- Joins the plus pole of one AA cell to the minus pole of the next in a toy's battery bay.
- Datum: the bay's floor, midway between the two cells.
- Cell axes: 7.5 mm to each side, 7.25 above the floor.
- One cell's plus button bears on the link directly. The other is reached by a coil spring, 5.5 mm outside, of 0.5 mm wire, that needs centring and is soldered to the link. Force: about 4 N.
- The link slides down between two rails 26.2 mm apart, in slots 0.45 mm wide, against the bay's end wall.
- The floor is 1.5 mm thick, with a slot 3.8 by 1 mm on the datum.
- It must stay put when the cells are changed.
- Current: 0.4 A, 1.1 A if the motor stalls. Damp hands, sometimes a leaking cell.
- 200,000 a year.

Two hundred thousand flat contacts a year suit a stamping tool: pierce, emboss and blank from 0.3 mm DC01 strip, then nickel plate against corrosion. The strip slides freely in a 0.45 mm slot.

The plate is 26 mm wide and 12.5 high, so it covers both cell axes. On each axis is an embossed pip, 0.7 mm high, 3 mm across its top and 4.4 at its base. One meets the plus button. The other centres the spring, whose inside is 5.5 − 2 × 0.5 = 4.5 mm. The spring is soldered there, since so low a pip can't keep it once the cell is out. With two equal pips the bare link fits at either end of the bay, but the spring must be soldered to the right-hand pip for one end and to the left-hand pip for the other.

A tab 3.4 mm wide passes through the floor's slot and is bent over by 60° behind it, so changing cells can't lift the link out. The tab also has a 1.5 mm eye for a lead, which the link doesn't use. The lower corners are rounded to 0.8 mm, which helps them into the rails, and the upper ones to 2 mm.

CAD program (OpenSCAD, mm):

```openscad
// Cell link.

$fn = 96;
eps = 0.01;

THIN = 1.5;  // the bay's floor, behind which the tab is bent
CELL_D = 14.3;
CELL_PITCH = 15;
BAY_FLOOR = 19.8;
CELL_Y = BAY_FLOOR + CELL_D / 2 + 0.1;
CONTACT_T = 0.3;
CONTACT_W = 11;
CONTACT_H = 12.5;
CONTACT_TAB = 3.4;
CONTACT_TAIL = 5;
CONTACT_EYE = 3.4;
CONTACT_EYE_D = 1.5;
CONTACT_BEND = 60;  // the tab is bent over behind the bay's floor
CONTACT_BEND_R = 0.4;
PIP_D = 3;  // embossed for each cell: it meets the plus pole, or seats the spring
PIP_H = 0.7;

BEND_LENGTH = CONTACT_BEND * PI / 180 * (CONTACT_BEND_R + CONTACT_T / 2);
BEND_STEPS = 16;
BEND_LAP = 0.1;  // the bend runs on this far into the flat at either end
length = CONTACT_W + CELL_PITCH;

// u runs along the bay's end wall, v up from its floor; the tab goes through the floor.
module contact_outline(length) {
    offset(r = -0.3) offset(delta = 0.3) {
        hull()
            for (side = [-1, 1]) {
                translate([side * (length / 2 - 0.8), 0.8]) circle(0.8);
                translate([side * (length / 2 - 2), CONTACT_H - 2]) circle(2);
            }
        hull() {
            for (side = [-1, 1])
                translate([side * (CONTACT_TAB / 2 - 0.5), 0.5 - CONTACT_TAIL]) circle(0.5);
            translate([-CONTACT_TAB / 2, 0]) square([CONTACT_TAB, 1]);
        }
    }
}

// One on each cell's axis, rising from height z.
module contact_pips(length, z) {
    for (side = [-1, 1])
        translate([side * (length - CONTACT_W) / 2, CELL_Y - BAY_FLOOR, z - eps])
            cylinder(h = PIP_H + eps, r1 = PIP_D / 2 + PIP_H + eps, r2 = PIP_D / 2);
}

module contact_blank(length) {
    difference() {
        union() {
            linear_extrude(CONTACT_T)
                difference() {
                    contact_outline(length);
                    translate([0, -CONTACT_EYE]) circle(d = CONTACT_EYE_D);  // an eye for a lead
                }
            contact_pips(length, CONTACT_T);
        }
        contact_pips(length, 0);
    }
}

// A side of the bend at radius r about its axis, from the plate to the tab's end.
function bend_side(r) = concat(
    [[BEND_LAP, r]],
    [for (k = [0 : BEND_STEPS])
        let (a = CONTACT_BEND * k / BEND_STEPS) [-r * sin(a), r * cos(a)]],
    [[-r * sin(CONTACT_BEND) - BEND_LAP * cos(CONTACT_BEND),
      r * cos(CONTACT_BEND) - BEND_LAP * sin(CONTACT_BEND)]]
);

module bend() {
    inner = bend_side(CONTACT_BEND_R);
    outer = bend_side(CONTACT_BEND_R + CONTACT_T);
    rotate([90, 0, 90])
        linear_extrude(CONTACT_TAB, center = true)
            polygon(concat(outer, [for (k = [len(inner) - 1 : -1 : 0]) inner[k]]));
}

// the plate, down to the bend
intersection() {
    contact_blank(length);
    translate([-length / 2 - 1, -THIN, -1])
        cube([length + 2, THIN + CONTACT_H + 1, CONTACT_T + PIP_H + 2]);
}

translate([0, -THIN, -CONTACT_BEND_R]) {
    bend();

    // the tab's end, taken from flat to bent
    rotate([CONTACT_BEND, 0, 0])
        translate([0, THIN + BEND_LENGTH, CONTACT_BEND_R])
            intersection() {
                contact_blank(length);
                translate([-CONTACT_TAB, -CONTACT_TAIL - 1, -1])
                    cube([2 * CONTACT_TAB, CONTACT_TAIL + 1 - THIN - BEND_LENGTH, CONTACT_T + 2]);
            }
}
```
